A double-acting oval piston needs one seal that holds air from either side while it slides 40 mm at up to 300 mm/s in a greased, anodised bore. The bore measures 56 × 27.5 mm, with 11 mm end arcs tangent to the side arcs; the piston is 0.4 mm smaller all round, and its groove is 3 mm wide with its floor 3 mm inside the bore wall. Pressure is 2 to 8 bar, with a 10 bar proof test, and the seal has to stretch over the piston's edge at assembly; 2,000 a year.

Nitrile suits greased air service and stretches over the piston. The ring is compression moulded in its oval shape, so it lies in the groove without being forced round the tight ends.

The section is 3.6 mm from root to lip in a 3 mm space, which gives 0.6 mm of squeeze. At 2.6 mm high it has 0.4 mm of side room in the groove, so pressure can get behind it.

Two lips touch the bore, one for each direction. A 0.4 mm deep valley between them holds grease, and it also takes the mould's outer flash line, which therefore never crosses a sealing edge. The inner flash line runs round the middle of the root's flat face, which seals on the groove floor, so it has to be trimmed flush. Between root and lips the section narrows to 1.3 mm. This waist lets the seal flex, where a solid block of rubber would press harder and drag more.

The part in FreeCAD (millimetres):

```python
"""Piston seal. Two lips, one for each way, with a grease valley between them, on a waist that springs."""

import math
import FreeCAD as App
import Part
from FreeCAD import Vector

BORE_L, BORE_W, BORE_END_R = 56, 27.5, 11
END_X = BORE_L / 2 - BORE_END_R
SIDE_R = (END_X**2 + (BORE_W / 2) ** 2 - BORE_END_R**2) / (BORE_W - 2 * BORE_END_R)
SIDE_Y = SIDE_R - BORE_W / 2
SIDE_ANGLE = math.atan2(END_X, SIDE_Y)
SEAL_GROOVE_DEPTH = 3
SEAL_H, SEAL_SQUEEZE, SEAL_LIP, SEAL_VALLEY, SEAL_WAIST = 2.6, 0.6, 0.4, 0.4, 1.3


def oval_ring(section):
    """A section in the XZ plane, x counted outward from the bore, swept round the oval."""
    angle = math.degrees(SIDE_ANGLE)
    origin, axis = Vector(0, 0, 0), Vector(0, 0, 1)
    end = Vector(END_X, 0, 0)
    side = Vector(0, -SIDE_Y, 0)
    quarters = []
    for centre, start, radius, arc in (
        (end, angle - 90, BORE_END_R, 180 - 2 * angle),
        (side, 90 - angle, SIDE_R, 2 * angle),
    ):
        profile = section.translated(Vector(radius, 0, 0))
        profile = profile.rotated(origin, axis, start).translated(centre)
        quarter = profile.revolve(centre, axis, arc)
        quarters += [quarter, quarter.rotated(origin, axis, 180)]
    return quarters[0].multiFuse(quarters[1:]).removeSplitter()


root, tip, half = -SEAL_GROOVE_DEPTH, SEAL_SQUEEZE, SEAL_H / 2
upper = [
    (root, half - SEAL_LIP),
    (root + SEAL_LIP, half),
    (root + 2 * SEAL_LIP, half),
    ((root + tip) / 2, SEAL_WAIST / 2),
    (tip - 2 * SEAL_LIP, half),
    (tip - SEAL_LIP, half),
    (tip, half - SEAL_LIP),
    (tip, half - 2 * SEAL_LIP),
]
lower = [(x, -z) for x, z in reversed(upper)]
outline = upper + [(tip - SEAL_VALLEY, 0)] + lower + upper[:1]
section = Part.Face(Part.makePolygon([Vector(x, 0, z) for x, z in outline]))
seal = oval_ring(section)

result = seal
Part.show(result)
```
